- The housing joins a robot's elbow to its forearm and carries four motors. Datum: the elbow axis (y); x forward, z up.
- Elbow reducer: seat at y = −90, facing −y; 151 mm pilot, twelve M8 on a 168 mm circle; its grease must stay in.
- Elbow motor: seat at y = +5, facing +y; 110 mm pilot, four M8 on 145 mm.
- Roll axis: along x at z = 160. A frame with the forearm closes the front at x = 190 and follows this part's outline.
- Three wrist motors: seats at x = 120, facing back; 70 mm pilots, M5 on 90 mm; 92 to 92.5 mm from the roll axis, at 120°, 60° and −3° from +y toward +z. Each slides ±1 mm to tension its belt.
- Belts: between x = 135 and 174, changeable in place.
- End stops: both on one bracket, on the face at y = −90, its middle 53° from +x toward +z.
- Also carried: a conduit holder at y = −92, two M6 56 mm apart; on top at z = 285, a cable clamp, two M5 62 mm apart, and a valve block, two M4 28 mm apart.
- Loads: 1,500 N m about the elbow; an end-stop blow of 21 kN at 107 mm radius.
- Coolant mist; 400 a year.

Two rooms are needed: a greased drum round the elbow axis and a dry case for the belts. A neck joins them. At 400 a year a sand casting in A356 gives this hollow shape in one light piece, with three cores: case, drum and the neck's pocket. It is then milled on six sides.

The case is open at the front, so its core is well held and the frame becomes the lid. Its rear wall is 12 mm thick and carries the wrist motors. Their pilots sit in slots, 72.2 by 70.2 mm, drawn out along each belt. With 6.6 mm holes in the motor flanges, the M5 screws would stop the motors at ±0.8 mm, short of the ±1 mm needed. So the motors' designer is asked for 7.2 mm holes. They allow ±1.1 mm, as the slots do, and flanged screw heads, 11.8 mm across, still cover them.

The belts are reached through a 41 × 68 mm window on either side. The near wall brings the forearm's moment down into the neck, so it is 18 mm thick and its window has fully round ends.

The end stop's blow goes into two 16 mm pins. They sit 35 mm deep in a boss outside the grease room, so their holes can't leak.

The part in build123d (millimetres):

```python
"""Elbow housing."""

import math
from collections import namedtuple
from functools import cache
from build123d import *

X, Y, Z = Vector(1, 0, 0), Vector(0, 1, 0), Vector(0, 0, 1)
ELBOW_OFFSET = 160
ELBOW_RANGE = (-86, 160)  # forearm up from square to the lower arm
TIGHT = 0.03  # comes off the seats of pressed rings and pins, and onto pressed shafts
SLIP = 0.1  # comes onto the holes that clocking dowels slide into
LEAD = 0.5  # lead-in chamfer
STOCK = 3  # on the machined faces of castings
DRAFT = 1.5
PITCH = {3: 0.5, 4: 0.7, 5: 0.8, 6: 1, 8: 1.25, 10: 1.5, 12: 1.75}
TAP_DRILL = {3: 2.5, 4: 3.3, 5: 4.2, 6: 5, 8: 6.8, 10: 8.5, 12: 10.2}
CLEAR = {3: 3.4, 4: 4.5, 5: 5.5, 6: 6.6, 8: 9, 10: 11, 12: 13.5}
POINT, JIG_POINT = 140, 118  # carbide drills; the twist drills of the jigs
O_GROOVE = (2.6, 1.5)
ZERO_PIN = (4, 6)  # a gauge with two such pins enters a hole in each of two links only when their axis stands at zero
Bore = namedtuple("Bore", "point out d depth lead", defaults=(LEAD,))  # from its mouth; out points away from the metal
Holes = namedtuple("Holes", "points out d depth kind sink", defaults=("drill", None))  # drill, jig (drilled in one), tap, ream, or gauge (reamed to its floor); sink: counterbore (d, depth)


def facing(point, out):
    """A place whose z points along out."""
    return Plane(Vector(point), x_dir=Z if abs(out.X) > 0.9 else X - out * out.X, z_dir=out).location


def aimed(origin, z, x):
    return Plane(Vector(origin), x_dir=x, z_dir=z).location


def along(place, way=Z):
    """A direction of a place, in the housing's coordinates."""
    return (place * Pos(way)).position - place.position


def point(place, *local):
    return (place * Pos(*local)).position


def four(size, x=0, y=0, z=0):
    return [Vector(x + i * size[0] / 2, y + j * size[1] / 2, z) for i in (-1, 1) for j in (-1, 1)]


def spaced(count, start=0):
    return tuple(start + 360 * k / count for k in range(count))


def ring(centre, out, pcd, angles):
    return [(facing(centre, out) * Rot(0, 0, a) * Pos(pcd / 2, 0, 0)).position for a in angles]


def bolt_circle(centre, out, circle, depth, kind, sink=None):
    """Tapped or clearance holes for a circle of screws (pcd, angles, thread)."""
    pcd, angles, size = circle
    return Holes(ring(centre, out, pcd, angles), out, size if kind == "tap" else CLEAR[size], depth, kind, sink)


def zero_hole(centre, out, radius):
    """The hole for the zero gauge in a link's outside, square to its axis."""
    return Holes([Vector(centre) + out * radius], out, *ZERO_PIN, "gauge")


def outline(points):
    """A face in XY from corners (x, y) or (x, y, radius)."""
    corners, marks = [Vector(*p[:2]) for p in points], []
    for k, p in enumerate(points):
        here = corners[k]
        back, on = (corners[k - 1] - here).normalized(), (corners[(k + 1) % len(points)] - here).normalized()
        if len(p) < 3 or not p[2]:
            marks.append([here])
            continue
        half = math.acos(back.dot(on)) / 2
        reach = p[2] / math.tan(half)
        marks.append([here + back * reach, here + (back + on).normalized() * (p[2] / math.sin(half) - p[2]), here + on * reach])
    edges = []
    for mark, following in zip(marks, marks[1:] + marks[:1]):
        if len(mark) == 3:
            edges.append(Edge.make_three_point_arc(*mark))
        if (following[0] - mark[-1]).length > 1e-6:
            edges.append(Edge.make_line(mark[-1], following[0]))
    return Face(Wire(edges))


def oblong(x0, x1, y0, y1, radius=0):
    return outline([(x0, y0, radius), (x1, y0, radius), (x1, y1, radius), (x0, y1, radius)])


def centred(size, x=0, y=0, radius=0):
    return oblong(x - size[0] / 2, x + size[0] / 2, y - size[1] / 2, y + size[1] / 2, radius)


def side(y):
    """The plane across y, with x and z as its own x and y."""
    return Plane.XZ.offset(-y)


def prism(face, out, length, taper=0, mode=Mode.ADD):
    """Extrudes a face along out; taper narrows it."""
    return extrude(face if face.normal_at().dot(out) > 0 else -face, amount=length, taper=taper, mode=mode)


def spun(points, at=Location(), mode=Mode.ADD):
    """Revolves a half section of (radius, z[, corner radius]) about the z of a place."""
    return revolve(at * Plane.XZ.location * outline(points), Axis.Z.located(at), mode=mode)


def peg(d, z0, z1, at=Location(), mode=Mode.ADD):
    return spun([(0, z0), (d / 2, z0), (d / 2, z1), (0, z1)], at, mode)


def drilled_depth(holes):
    return holes.depth + {"tap": 3 * PITCH.get(holes.d, 0), "ream": 2}.get(holes.kind, 0)


def pilot_drill(holes):
    return TAP_DRILL[holes.d] if holes.kind == "tap" else round(holes.d - 0.2, 1) if holes.kind in ("ream", "gauge") else holes.d


def machine(*features):
    """Cuts bores and holes from the part that is being built."""
    for f in features:
        r = f.d / 2
        if isinstance(f, Bore):
            mouth = [(r + f.lead, 0), (r, -f.lead)] if f.lead else [(r, 0)]
            spun([(0, 0), *mouth, (r, -f.depth), (0, -f.depth)], facing(f.point, f.out), Mode.SUBTRACT)
            continue
        core, deep = pilot_drill(f) / 2, drilled_depth(f)
        top = [(f.sink[0] / 2, 0), (f.sink[0] / 2, -f.sink[1]), (r, -f.sink[1])] if f.sink else [(r, 0)]
        foot = [(core, -z) for z in sorted({f.depth, deep})] if core < r else []
        tip = deep + core / math.tan(math.radians((JIG_POINT if f.kind in ("jig", "gauge") else POINT) / 2))
        drill = Solid.revolve(Plane.XZ * outline([(0, 0), *top, (r, -f.depth), *foot, (0, -tip)]), 360, Axis.Z)
        add([facing(p, f.out) * drill for p in f.points], mode=Mode.SUBTRACT)


def face_off(point, out):
    """Removes all that stands beyond a machined face."""
    split(bisect_by=Plane(Vector(point), z_dir=out), keep=Keep.BOTTOM)


Servo = namedtuple("Servo", "square flange pilot pilot_high screws shaft shaft_long shoulder stator brake encoder")
BIG_SERVO = Servo(130, 14, 110, 6, (145, spaced(4, 45), 8), 22, 55, 7, 180, 58, 42)  # the shaft's shoulder holds a gear clear of the pilot
ELBOW_SERVO = BIG_SERVO._replace(stator=105, brake=45, encoder=35)
WRIST_SERVO = Servo(80, 8, 70, 3, (90, spaced(4, 45), 6), 19, 40, 4, 122, 50, 38)


def seal_step(point, out):
    """The step at the mouth of a main motor's pilot, for its O-ring."""
    return Bore(point, out, BIG_SERVO.pilot + 2 * O_GROOVE[1], O_GROOVE[0])


Cycloid = namedtuple("Cycloid", "flange pilot carrier flange_from flange_to length case_screws output_screws bore ratio")
ELBOW_GEAR = Cycloid(183, 151, 133, 14, 30, 70, (168, spaced(12, 15), 8), (110, spaced(12, 15), 10), 24, 121)
CASE_BAND = 14
HOLDER_SCREWS = 56
CLAMP_FEET = 31


def clamp_threads(place, depth):
    return Holes([(place * Pos(0, way * CLAMP_FEET, 0)).position for way in (-1, 1)], Z, 5, depth, "tap")


VALVE_SCREWS = 14
Stop = namedtuple("Stop", "cup wall long buffer")
SMALL_STOP = Stop(20, 2, 35, 25)
BUFFER_HIGH = 12
STOP_MARGIN = 1  # degrees beyond the range
Chevron = namedtuple("Chevron", "stop limits radius lug inside thick")  # the bracket of both end stops: radius of the buffers; half width of the lower arm's lug, which strikes them; where the bracket begins, clear of the reducer
ELBOW_STOP = Chevron(SMALL_STOP, ELBOW_RANGE, 107, 17, 95, 26)
CHEVRON_LEG, CHEVRON_PIN_IN, CHEVRON_SCREW_OUT = 30, 18, 14  # width of its legs; the pins, in from the buffers; its screw, out from where it begins
ARM_BUFFER_PIN, BUFFER_SEAT = (16, 60), 35  # hardened; their depth in the castings


def half_gap(chevron):
    return (360 - chevron.limits[1] + chevron.limits[0]) / 2 - STOP_MARGIN


def cup_seat(chevron):
    """How far the cups' seats lie behind the middle of the lug as it strikes."""
    return chevron.lug + BUFFER_HIGH + chevron.stop.long


def behind_lug(chevron, way, out, back, z=0):
    """A point so far out along the lug as it strikes on one side, and so far behind its middle."""
    return point(Rot(0, 0, way * half_gap(chevron)), out, -way * back, z)


def cup_places(chevron):
    return [facing(behind_lug(chevron, way, chevron.radius, cup_seat(chevron), chevron.stop.buffer / 2 + 1.5), behind_lug(chevron, way, 0, -1)) for way in (1, -1)]


def chevron_holes(chevron):
    """For its pins, its own screw, and the screws of the two buffers."""
    pins = [behind_lug(chevron, way, chevron.radius - CHEVRON_PIN_IN, cup_seat(chevron) + CHEVRON_LEG / 2, chevron.thick) for way in (1, -1)]
    return [Holes(pins, Z, ARM_BUFFER_PIN[0] + SLIP, chevron.thick + 1, "ream"), Holes([Vector(chevron.inside + CHEVRON_SCREW_OUT, 0, chevron.thick)], Z, CLEAR[10], chevron.thick + 1, sink=(17, 11)),
            *(Holes([place.position], along(place), CLEAR[6], CHEVRON_LEG + 1) for place in cup_places(chevron))]


def chevron_seat(chevron, place, thread):
    """The holes for its pins and its screw in the casting."""
    pins, screw = ([point(place, p.X, p.Y, 0) for p in holes.points] for holes in chevron_holes(chevron)[:2])
    return Holes(pins, -Y, ARM_BUFFER_PIN[0] - TIGHT, BUFFER_SEAT + 0.5, "ream"), Holes(screw, -Y, 10, thread, "tap")


def drafted(face, near, far, radius=0):
    """A body drawn both ways along y from the parting at y = 0, with rounded rims."""
    with BuildPart() as body:
        prism(Plane.XZ * face, -Y, -near, DRAFT)
        prism(Plane.XZ * face, Y, far, DRAFT)
        if radius:
            fillet(body.edges().group_by(Axis.Y)[0] + body.edges().group_by(Axis.Y)[-1], radius)
    return body.part


ELBOW_OUT = -120  # y of the elbow reducer's output face


def holder_place(foot, turn):
    return facing(foot, -Y) * Rot(0, 0, -turn)


def holder_threads(place, apart=HOLDER_SCREWS):
    return Holes([point(place, 0, way * apart / 2, 0) for way in (-1, 1)], along(place), 6, 13, "tap")


ELBOW_R, ELBOW_SEAT, ELBOW_MOTOR = 118, ELBOW_OUT + ELBOW_GEAR.flange_to, 5
CASE_REAR = 120
CASE_FLOOR = 132
CASE_FRONT = 190
CASE_NEAR, CASE_TOP = -92, 126
CASE_OUTLINE = [(CASE_NEAR, -90, 22), (66, -90, 30), (142, -54, 22), (142, 42, 22), (92, CASE_TOP, 22), (CASE_NEAR, CASE_TOP, 16)]  # y, z from the roll axis
NEAR_WALL = 18  # carries the forearm's moment past the hatch into the neck
CASE_ROOM = [(CASE_NEAR + NEAR_WALL, -80, 14), (64, -80, 22), (132, -48, 14), (132, 39, 14), (86, 114, 14), (CASE_NEAR + NEAR_WALL, 114, 8)]
CASE_SCREWS = [(-77, -75), (66, -75), (128, -44), (128, 36), (80, 112), (0, 113), (-78, 112), (-79, 58)]
NECK = [(40, -104), (150, -24, 60), (186, 80), (130, 150), (130, 176), (124, 200), (70, 88)]
NECK_POCKET = [(60, -72), (140, -14, 45), (166, 58, 6), (90, 58)]  # open to the far side
ROLL_AXIS = Z * ELBOW_OFFSET
BELT_CENTRES, BELT_TAKE_UP = {"Roll": 92, "Bend": 92.5, "Flange": 92.5}, 1  # each motor slides so far either way to tension its belt
MOTOR_BEARINGS = {"Roll": 120, "Bend": 60, "Flange": -3}  # degrees from +y toward +z, round the roll axis
WRIST_MOTORS = {name: Vector(CASE_REAR, BELT_CENTRES[name] * math.cos(math.radians(a)), BELT_CENTRES[name] * math.sin(math.radians(a))) for name, a in MOTOR_BEARINGS.items()}
ELBOW_STOP_TURN = 90 - sum(ELBOW_RANGE) / 2
ELBOW_STOP_AT = aimed(Y * ELBOW_SEAT, -Y, X.rotate(Axis.Y, -ELBOW_STOP_TURN))
ELBOW_STOP_PAD = (70, 136, -50, 50, 20)  # a boss from face to face, outside the grease room, holds the stop bracket's pins
HATCH, HATCH_WINDOW = Vector(155.5, CASE_NEAR, ELBOW_OFFSET + 8), (41, 68)  # the belts are hung on, tried and changed through a hatch on either side
WINDOW_CORNERS, WINDOW_DEPTHS = (HATCH_WINDOW[0] / 2, 8), (NEAR_WALL + 1, 12)  # near, far: the window in the loaded wall has round ends
FAR_HATCH_SLANT = 30
HATCHES = [facing(HATCH, -Y), Pos(ROLL_AXIS) * Rot(FAR_HATCH_SLANT, 0, 0) * facing((HATCH.X, 142, 12), Y)]
HATCH_SCREWS = (55, 56)
CASE_HOLDER = holder_place(Vector(152, CASE_NEAR, 248), -55)
CASE_DECK = Vector(153, 0, ELBOW_OFFSET + CASE_TOP - 1)
CASE_CLAMP = Pos(CASE_DECK - X * 15)
CASE_VALVE = CASE_DECK + Y * 58
ELBOW_PILOT = Bore(Y * ELBOW_SEAT, -Y, ELBOW_GEAR.pilot, CASE_BAND)
ELBOW_FACE = Bore(Y * (ELBOW_SEAT - 5), -Y, 310, 5, 0)
ELBOW_CASE_THREADS = bolt_circle(Y * ELBOW_SEAT, -Y, ELBOW_GEAR.case_screws, 20, "tap")
ELBOW_STOP_HOLES, ELBOW_STOP_THREAD = chevron_seat(ELBOW_STOP, ELBOW_STOP_AT, 23)
ELBOW_KNOCK_OUTS = Holes([p + Y * (ELBOW_MOTOR - ELBOW_SEAT) for p in ELBOW_STOP_HOLES.points], Y, TAP_DRILL[8], ELBOW_MOTOR - ELBOW_SEAT - BUFFER_SEAT)  # to drive a bent buffer pin out
CASE_HATCH_THREADS = [Holes([(place * Pos(p)).position for p in four(HATCH_SCREWS)], Plane(place).z_dir, 4, 13, "tap") for place in HATCHES]
CASE_HOLDER_THREADS = holder_threads(CASE_HOLDER)
ELBOW_MOTOR_FACE = Bore(Y * (ELBOW_MOTOR + 4), Y, 196, 4, 0)
ELBOW_MOTOR_PILOT = Bore(Y * ELBOW_MOTOR, Y, ELBOW_SERVO.pilot, 27, 0)
ELBOW_MOTOR_SEAL = seal_step(ELBOW_MOTOR_PILOT.point, Y)
ELBOW_MOTOR_THREADS = bolt_circle(Y * ELBOW_MOTOR, Y, ELBOW_SERVO.screws, 18, "tap")
CASE_MOTOR_FACES = [Bore(ROLL_AXIS + p - X * 7, -X, 114, 7, 0) for p in WRIST_MOTORS.values()]
MOTOR_SLOT = (WRIST_SERVO.pilot + 0.2 + 2 * BELT_TAKE_UP, WRIST_SERVO.pilot + 0.2, 4)
CASE_PULLEY_WAYS = [Bore(ROLL_AXIS + p + X * 4, -X, 54, 9, 0) for p in WRIST_MOTORS.values()]
CASE_MOTOR_THREADS = {name: bolt_circle(ROLL_AXIS + p, -X, (*WRIST_SERVO.screws[:2], 5), 14, "tap") for name, p in WRIST_MOTORS.items()}
CASE_FRAME_THREADS = Holes([ROLL_AXIS + Vector(CASE_FRONT, y, z) for y, z in CASE_SCREWS], X, 8, 18, "tap")
CASE_PLUGS = Holes([ROLL_AXIS + Vector(CASE_REAR - 5, y, z) for y, z in ((24, -58), (18, 8), (110, 58))], -X, 8, 21, "tap")  # hold the casting on the mill, and are plugged
CASE_DOWELS = [(-85, -40), (136, -4)]
CASE_DOWEL_HOLES = Holes([ROLL_AXIS + Vector(CASE_FRONT, y, z) for y, z in CASE_DOWELS], X, 6 - TIGHT, 10, "ream")
CASE_CLAMP_THREADS = clamp_threads(CASE_CLAMP, 13)
CASE_VALVE_THREADS = Holes([CASE_VALVE + X * way * VALVE_SCREWS for way in (-1, 1)], Z, 4, 13, "tap")
ELBOW_PLUG = Holes([-X * ELBOW_R - Y * 36], -X, 8, 18, "tap")  # the old grease comes out on the motor's side
ELBOW_ZERO = zero_hole(Y * (ELBOW_SEAT + 10), -X, ELBOW_R - 1.5)


def motor_slot(name):
    """The seat of a wrist motor's pilot, drawn out along its belt."""
    return Pos(ROLL_AXIS + WRIST_MOTORS[name]) * Rot(MOTOR_BEARINGS[name], 0, 0) * Plane.YZ.location * centred(MOTOR_SLOT, radius=MOTOR_SLOT[1] / 2)


def hatch_window(k):
    return HATCHES[k] * centred(HATCH_WINDOW, radius=WINDOW_CORNERS[k])


@cache
def elbow_outside():
    near, far = ELBOW_SEAT - STOCK, ELBOW_MOTOR + STOCK
    with BuildPart() as case:
        prism(Plane.YZ.offset(CASE_REAR - 6) * Pos(0, ELBOW_OFFSET) * outline([(y - STOCK * (y == CASE_NEAR), z + STOCK * (z == CASE_TOP), r) for y, z, r in CASE_OUTLINE]), X, 90)
        prism(outline([(CASE_REAR - 5, 0), (CASE_REAR - 2.5, -100), (CASE_FRONT + 2.5, -100), (CASE_FRONT + 5, 0), (CASE_FRONT + 1.5, 150), (CASE_REAR - 1.5, 150)]), Z, 400, mode=Mode.INTERSECT)
        add(drafted(oblong(0, 300, ELBOW_OFFSET - 89.5, ELBOW_OFFSET + CASE_TOP + STOCK - 0.1), -120, 160), mode=Mode.INTERSECT)
    with BuildPart() as housing:
        add([case.part, drafted(outline(NECK), ELBOW_SEAT + 1, ELBOW_MOTOR - 1, 2)])
        spun([(0, near), (ELBOW_R - 2, near), (ELBOW_R, 0), (ELBOW_R - 0.1, ELBOW_MOTOR - 2), (94, ELBOW_MOTOR - 1), (92, far), (0, far)], facing((0, 0, 0), Y))
        add(drafted(Rot(0, 0, ELBOW_STOP_TURN) * oblong(*ELBOW_STOP_PAD), near, ELBOW_MOTOR - 1))
    return housing.part


@cache
def elbow_rooms():
    """The cores of the belt case, the reducer's room and the neck's pocket."""
    with BuildPart() as case:
        prism(Plane.YZ.offset(CASE_FLOOR) * Pos(0, ELBOW_OFFSET) * outline(CASE_ROOM), X, 70)
        peg(84, CASE_FLOOR - 6, CASE_FLOOR, facing(ROLL_AXIS, X))  # lets a belt pass the end of the shafts
        for (y, z), r in [(p, 11) for p in CASE_SCREWS] + [(p, 7) for p in CASE_DOWELS]:
            peg(2 * r, CASE_FRONT - 30, CASE_FRONT + 20, facing(ROLL_AXIS + Vector(0, y, z), X), Mode.SUBTRACT)
    with BuildPart() as drum:
        spun([(0, ELBOW_SEAT - 10), (72.5, ELBOW_SEAT - 10), (72.5, ELBOW_SEAT + 30, 4), (104, ELBOW_SEAT + 30, 8), (104, -12, 8), (84, -12, 3), (82, -21, 3), (51, -21, 3), (51, ELBOW_MOTOR + 10), (0, ELBOW_MOTOR + 10)], facing((0, 0, 0), Y))
        spun([(0, 0), (14, 0), (14, 42, 8), (0, 42)], facing(ELBOW_STOP_THREAD.points[0], Y), Mode.SUBTRACT)
    with BuildPart() as neck:
        prism(side(ELBOW_SEAT + 26) * outline(NECK_POCKET), Y, 80)
        peg(2 * ELBOW_R + 1, -100, 50, facing((0, 0, 0), Y), Mode.SUBTRACT)
    return case.part, drum.part, neck.part


with BuildPart() as housing:
    add(elbow_outside())
    add(list(elbow_rooms()), mode=Mode.SUBTRACT)
    face_off(X * CASE_FRONT, X)
    face_off(CASE_DECK, Z)
    for k, place in enumerate(HATCHES):
        face_off(place.position, Plane(place).z_dir)
        prism(hatch_window(k), -Plane(place).z_dir, WINDOW_DEPTHS[k], mode=Mode.SUBTRACT)
    machine(ELBOW_FACE, ELBOW_PILOT, ELBOW_CASE_THREADS, ELBOW_STOP_HOLES, ELBOW_STOP_THREAD, ELBOW_KNOCK_OUTS, CASE_HOLDER_THREADS, *CASE_HATCH_THREADS)
    machine(ELBOW_MOTOR_FACE, ELBOW_MOTOR_PILOT, ELBOW_MOTOR_SEAL, ELBOW_MOTOR_THREADS)
    machine(*CASE_MOTOR_FACES, *CASE_PULLEY_WAYS, *CASE_MOTOR_THREADS.values())
    for name in WRIST_MOTORS:
        prism(motor_slot(name), X, MOTOR_SLOT[2], mode=Mode.SUBTRACT)
    machine(CASE_FRAME_THREADS, CASE_PLUGS, CASE_DOWEL_HOLES, CASE_CLAMP_THREADS, CASE_VALVE_THREADS, ELBOW_PLUG, ELBOW_ZERO)

result = housing.part
```
